- Closes the feedback compartment at the back of a servo motor, and comes off for service.
- Datum: the joint face on the motor's rear shield, and the shaft axis.
- The shield is 107 across at the joint. Its spigot, 101.96 across and 6 long, enters the cover and carries an O-ring of 1.5 mm cord.
- Four M4 threads, 11.5 deep, lie in the shield on a 55 mm radius, 90° apart, the first 22° from the horizontal axis.
- Inside, wiring rises 28 mm behind the joint within 85 mm across, and must not be touched.
- No working load; coolant splash to IP65, around 100 °C.
- 3,000 a year.

A thin closed cup with screw ears, needed 3,000 times a year, suits die casting in A380. Only the joint face, the mouth and the screw holes are machined.

The cup is 34 mm deep with a 3 mm end, which leaves 3 mm above the wiring. Outside walls draft by 1.5° and inside walls by 2°, so it leaves the die cleanly. The mouth is bored to 102 for the spigot, with a chamfer that leads the O-ring in.

The screws stand outside the bore, so their holes need no seal of their own. Each passes a 10 mm ear. Behind the ear, a scallop 8 mm wide lets the 7 mm screw head and its key pass close to the wall. The wall bulges inward round each scallop to stay about 3 mm thick. An M4 × 20 screw then has 10 mm of thread in the shield.

CAD program (CadQuery, mm):

```python
"""Cover."""

import math
import cadquery as cq

STOCK = 0.5  # on faces that are machined
DRAFT = 1.5
LEAD_IN = 0.5
CLEARANCE = {3: 3.4, 4: 4.5, 5: 5.5, 6: 6.6}
FRAME = 115
DRUM_D = 107
SEAM_AT = 254
END_AT = 288
COVER_L = END_AT - SEAM_AT
COVER_FIT_D = 102
COVER_FIT_L = 6
COVER_WALL = 3
COVER_EDGE_R = 4
EARS, EAR_R, EAR_W, EAR_BLEND, EAR_TURN, EAR_L, SCALLOP_D = 4, 55, 9, 2.4, 22, 10, 8


def lean(depth, angle=DRAFT):
    return depth * math.tan(math.radians(angle))


def turned(*points):
    """A solid turned about Z from corners (radius, z)."""
    return cq.Workplane("XZ").polyline(points).close().revolve(360, (0, 0, 0), (0, 1, 0))


def ear(z, length, swell):
    """A screw ear on the drum, along x; it is wider by swell on each side at z, and EAR_W wide at z + length."""
    toe, inside = EAR_R - EAR_BLEND, COVER_FIT_D / 2 + 0.5
    mid_x = EAR_R - EAR_BLEND * math.sqrt(0.5)
    mid_y = EAR_BLEND * (1 - math.sqrt(0.5))
    sections = []
    for level, width in ((z, EAR_W + 2 * swell), (z + length, EAR_W)):
        half = width / 2
        section = (
            cq.Workplane("XY", origin=(0, 0, level))
            .moveTo(EAR_R, -half)
            .threePointArc((EAR_R + half, 0), (EAR_R, half))
            .threePointArc((mid_x, half + mid_y), (toe, half + EAR_BLEND))
            .lineTo(inside, half + EAR_BLEND)
            .lineTo(inside, -half - EAR_BLEND)
            .lineTo(toe, -half - EAR_BLEND)
            .threePointArc((mid_x, -half - mid_y), (EAR_R, -half))
            .close()
        )
        sections.append(section.val())
    return cq.Workplane(obj=cq.Solid.makeLoft(sections, True))


def cover_casting():
    outside, mouth, floor = DRUM_D / 2, COVER_FIT_D / 2 - STOCK, COVER_L - COVER_WALL
    waist, bulge, bulge_at = lean(COVER_L), SCALLOP_D / 2 + COVER_WALL, COVER_FIT_L + 1
    turns = [EAR_TURN + i * 360 / EARS for i in range(EARS)]

    room = (
        turned((0, -STOCK), (mouth, -STOCK), (mouth - lean(floor, 2), floor), (0, floor))
        .edges(">Z")
        .fillet(1.5)
    )
    boss = turned(
        (0, 0), (bulge, 0), (bulge + lean(COVER_L, 2), COVER_L), (0, COVER_L)
    ).translate((EAR_R, 0, bulge_at))
    for turn in turns:
        room = room.cut(boss.rotate((0, 0, 0), (0, 0, 1), turn))

    scallop = (
        turned((0, 0), (SCALLOP_D / 2, 0), (SCALLOP_D / 2 + lean(COVER_L, 2), COVER_L), (0, COVER_L))
        .edges("<Z")
        .fillet(0.5)
        .translate((EAR_R, 0, EAR_L))
    )

    casting = (
        turned((0, -STOCK), (outside, -STOCK), (outside - waist, COVER_L), (0, COVER_L))
        .edges(">Z")
        .fillet(COVER_EDGE_R)
    )
    screw_ear = ear(-STOCK, EAR_L + STOCK, lean(EAR_L))
    for turn in turns:
        casting = casting.union(screw_ear.rotate((0, 0, 0), (0, 0, 1), turn))
    for turn in turns:
        casting = casting.cut(scallop.rotate((0, 0, 0), (0, 0, 1), turn))
    return casting.cut(room)


fit, depth = COVER_FIT_D / 2, COVER_FIT_L + 0.5
machining = turned(
    (0, -1), (FRAME, -1), (FRAME, 0), (fit + LEAD_IN, 0), (fit, 2 * LEAD_IN), (fit, depth), (0, depth)
)
screw_holes = (
    cq.Workplane("XY")
    .polarArray(EAR_R, EAR_TURN, 360, EARS)
    .circle(CLEARANCE[4] / 2)
    .extrude(EAR_L)
)
cover = cover_casting().cut(machining).cut(screw_holes)

result = cover
```
